Turned by a gloved finger, this part selects running, off or reserve by joining two neighbouring ports out of four, set square on a 10.5 mm circle in a rubber face, which is the datum for heights. It turns in a 22 mm bore, sealed by a 19 x 1.5 mm O-ring and pressed down by a 17 x 21.7 mm wave washer under a cover lying from 5 to 7.5 mm up. The cover has a 9.8 mm hole, opened to 17 mm over the half where the handle swings, and goes on over the handle; its steps, 2.75 mm off the axis, end the half turn. Screw heads 14.5 mm out reach 9.3 mm up. The joined ports lie a quarter turn clockwise from the handle, seen from outside; room is 30 mm out and 23 mm up, the tip takes 100 N, and 30,000 are needed yearly.

Handle and rotor are one zinc die casting, so there is no joint to work loose. The rotor's face, lands and O-ring groove are turned in one chucking.

A curved channel, 4 mm wide and 3 mm deep, joins two ports. A shallow ramp round it leads the rubber back under the face.

The 19.4 mm O-ring groove leaves 1.3 mm for the 1.5 mm cord, a 13% squeeze. Only the 21.92 mm land behind it guides; the front land is 21.5 mm, so a tipped lever doesn't wedge. A 16.6 mm spigot centres the washer.

The paddle is 5.5 mm thick, so its flanks meet the steps at both ends. It reaches 27 mm, and its underside, 10.3 mm up, clears the screw heads by 1 mm. Its back slopes so that washer and cover thread over it. At its root, 100 N gives 100 × 19.5 / 31 mm³ = 63 MPa. A small pointer opposite the paddle shows the setting.

CAD program (FreeCAD, mm):

```python
"""Lever. The origin is on the axis, at the rotor's face against the rubber; the handle stands on the -Z side and reaches toward +X, so heights above the rubber are negative Z."""

from math import cos, radians, tan
import FreeCAD as App
import Part
from FreeCAD import Vector

DRAFT = 1.5
CAST_R = 0.4
PORT_CIRCLE = 10.5
ROTOR_D, ROTOR_T, ROTOR_CHAMFER = 21.92, 4.2, 0.3
INNER_LAND_D = 21.5  # clear of the pocket: only the land behind the O-ring guides, so the rotor can't wedge
RING_GROOVE_D = 19.4
RING_GROOVE_W = 2
CHANNEL_W, CHANNEL_DEPTH = 4, 3  # joins two neighbouring ports
LIP_DEPTH, LIP_DRAFT = 0.3, 65  # a ramp round the channel eases the seal's beads under the face
SPIGOT_D, SPIGOT_END, CROWN_ANGLE = 16.6, 4.5, 2  # centres the washer, and meets the cover before that is flat
HUB_D, HUB_END, CORE_D, CORE_DEPTH = 9, 9.2, 3.5, 6.5  # the core lightens the hub
LEVER_L, PADDLE_T, PADDLE_EDGE_R, PADDLE_TIP_R = 27, 5.5, 1, 2.5
PANEL_X, PANEL_L, PANEL_W, PANEL_DEPTH = 17, 13, 3.5, 0.3  # sunk in each flank of the paddle, its full shape
ARM_NEAR, ARM_FAR = 10.3, 17  # the arm passes over a screw's head
HEEL_X, HEEL_Z, CREST_X, CREST_R, ROOT_X, ROOT_R = -3.5, 7, 6, 8, 7.5, 1.5
POINTER_L, POINTER_Z, POINTER_T = 8, 8, 1.8  # opposite the paddle, just clear of the cover


def lean(length, angle=DRAFT):
    return length * tan(radians(angle))


def near(shape, x, z):
    """Selects the edge whose centre lies at x, z on the middle plane."""
    edges = [e for e in shape.Edges if not e.Degenerated]
    return min(edges, key=lambda e: e.CenterOfMass.distanceToPoint(Vector(x, 0, z)))


def polygon(points):
    """A flat face with straight sides."""
    return Part.Face(Part.makePolygon(points + points[:1]))


def core_pin(d, length, angle=DRAFT, tip=CAST_R):
    """A blind cored hole along Z, with a rounded floor."""
    pin = Part.makeCone(d / 2, d / 2 - lean(length, angle), length)
    floor = max(pin.Faces, key=lambda f: f.CenterOfMass.z)
    return pin.makeFillet(tip, floor.Edges)


def panel_outline(inset, z):
    """The panel's rounded rectangle, drawn in by inset on every side."""
    corner_r = PANEL_W / 4
    x, y = PANEL_L / 2 - corner_r, PANEL_W / 2 - corner_r
    corners = [
        Part.makeCircle(corner_r - inset, Vector(cx, cy, z), Vector(0, 0, 1), start, start + 90)
        for cx, cy, start in [(x, y, 0), (-x, y, 90), (-x, -y, 180), (x, -y, 270)]
    ]
    edges = []
    for i, corner in enumerate(corners):
        edges.append(Part.makeLine(corners[i - 1].Vertexes[-1].Point, corner.Vertexes[0].Point))
        edges.append(corner)
    return Part.Wire(edges)


def lever_handle():
    """Spigot, hub, pointer and paddle; the paddle's back slopes so that washer and cover thread over it."""
    outline = [(HEEL_X, -ROTOR_T), (HEEL_X, -HEEL_Z), (CREST_X, -ARM_FAR), (LEVER_L, -ARM_FAR),
               (LEVER_L, -ARM_NEAR), (ROOT_X, -ARM_NEAR), (ROOT_X, -ROTOR_T)]
    handle = polygon([Vector(x, PADDLE_T / 2, z) for x, z in outline]).extrude(Vector(0, -PADDLE_T, 0))
    handle = handle.makeFillet(CREST_R, [near(handle, CREST_X, -ARM_FAR)])
    handle = handle.makeFillet(ROOT_R, [near(handle, ROOT_X, -ARM_NEAR)])
    handle = handle.makeFillet(ROOT_R, [near(handle, HEEL_X, -HEEL_Z)])
    tip_edges = [
        e for e in handle.Edges
        if e.CenterOfMass.x > LEVER_L - 0.01 and abs(e.CenterOfMass.y) > PADDLE_T / 2 - 0.01
    ]
    handle = handle.makeFillet(PADDLE_TIP_R, tip_edges)
    flank_edges = [
        e for e in handle.Edges
        if abs(e.CenterOfMass.y) > PADDLE_T / 2 - 0.01
        and e.CenterOfMass.z < -ROTOR_T - 0.1 and e.CenterOfMass.x < LEVER_L - PADDLE_T
    ]
    handle = handle.makeFillet(PADDLE_EDGE_R, flank_edges)

    panel = Part.makeLoft([panel_outline(0, 0), panel_outline(lean(PANEL_DEPTH, 20), PANEL_DEPTH)], True, True)
    panel.Placement = App.Placement(
        Vector(PANEL_X, -PADDLE_T / 2, -(ARM_NEAR + ARM_FAR) / 2),
        App.Rotation(Vector(1, 0, 0), -90),
    )
    far_panel = panel.rotated(Vector(PANEL_X, 0, 0), Vector(0, 0, 1), 180)

    pointer = polygon([
        Vector(-POINTER_L, 0, -POINTER_Z),
        Vector(0, -HUB_D / 4, -POINTER_Z),
        Vector(0, HUB_D / 4, -POINTER_Z),
    ]).extrude(Vector(0, 0, -POINTER_T))
    pointer = pointer.makeFillet(CAST_R, [min(pointer.Edges, key=lambda e: e.CenterOfMass.x)])

    neck_z = -SPIGOT_END - lean((SPIGOT_D - HUB_D) / 2, CROWN_ANGLE)
    outline = [(0, -ROTOR_T), (SPIGOT_D / 2, -ROTOR_T), (SPIGOT_D / 2, -SPIGOT_END), (HUB_D / 2, neck_z),
               (HUB_D / 2, -HUB_END), (0, -HUB_END - lean(HUB_D / 2, CROWN_ANGLE))]
    hub = polygon([Vector(x, 0, z) for x, z in outline]).revolve(Vector(0, 0, 0), Vector(0, 0, 1), 360)
    hub = hub.makeFillet(PADDLE_EDGE_R, [near(hub, 0, -HUB_END)])
    hub = hub.makeFillet(CAST_R, [near(hub, 0, neck_z)])

    return handle.cut(panel).cut(far_panel).fuse(pointer).fuse(hub).removeSplitter()


def arc_slot(width, z):
    """The outline of a slot that follows the port circle for a quarter turn."""
    c = cos(radians(45))
    inner, outer = (PORT_CIRCLE - width) / 2, (PORT_CIRCLE + width) / 2
    arcs = [
        ((outer * c, outer * c), (0, outer), (-outer * c, outer * c)),
        ((-outer * c, outer * c), (-outer * c, inner * c), (-inner * c, inner * c)),
        ((-inner * c, inner * c), (0, inner), (inner * c, inner * c)),
        ((inner * c, inner * c), (outer * c, inner * c), (outer * c, outer * c)),
    ]
    return Part.Wire([Part.Arc(*[Vector(x, y, z) for x, y in arc]).toShape() for arc in arcs])


def rotor_hollows(stock=0):
    """The curved channel, a quarter turn from the paddle, and the hub's core; both run on through any stock on the face."""
    channel = Part.makeLoft([
        arc_slot(CHANNEL_W, 0),
        arc_slot(CHANNEL_W - 2 * lean(CHANNEL_DEPTH, 2 * DRAFT), -CHANNEL_DEPTH),
    ], True, True)
    floor = min(channel.Faces, key=lambda f: f.CenterOfMass.z)
    channel = channel.makeFillet(CAST_R, floor.Edges)
    lip = Part.makeLoft([
        arc_slot(CHANNEL_W + 2 * lean(LIP_DEPTH + stock, LIP_DRAFT), stock),
        arc_slot(CHANNEL_W - 2 * lean(LIP_DEPTH, LIP_DRAFT), -2 * LIP_DEPTH),
    ], True, True)
    core = (
        core_pin(CORE_D + 2 * lean(stock, 2 * DRAFT), CORE_DEPTH + stock, 2 * DRAFT)
        .rotated(Vector(0, 0, 0), Vector(1, 0, 0), 180)
        .translated(Vector(0, 0, stock))
    )
    return channel.fuse(lip).fuse(core)


groove_base = Vector(0, 0, -(ROTOR_T + RING_GROOVE_W) / 2)
ring_groove = Part.makeCylinder(ROTOR_D, RING_GROOVE_W, groove_base).cut(
    Part.makeCylinder(RING_GROOVE_D / 2, RING_GROOVE_W, groove_base)
)
inner_land = Part.makeCylinder(INNER_LAND_D / 2, ROTOR_T / 2, Vector(0, 0, -ROTOR_T / 2))
rotor_face = max(inner_land.Faces, key=lambda f: f.CenterOfMass.z)
inner_land = inner_land.makeChamfer(ROTOR_CHAMFER, rotor_face.Edges)
lever = (
    Part.makeCylinder(ROTOR_D / 2, ROTOR_T / 2, Vector(0, 0, -ROTOR_T))
    .fuse(inner_land)
    .cut(ring_groove)
    .fuse(lever_handle())
    .cut(rotor_hollows())
    .removeSplitter()
)

result = lever
Part.show(result)
```
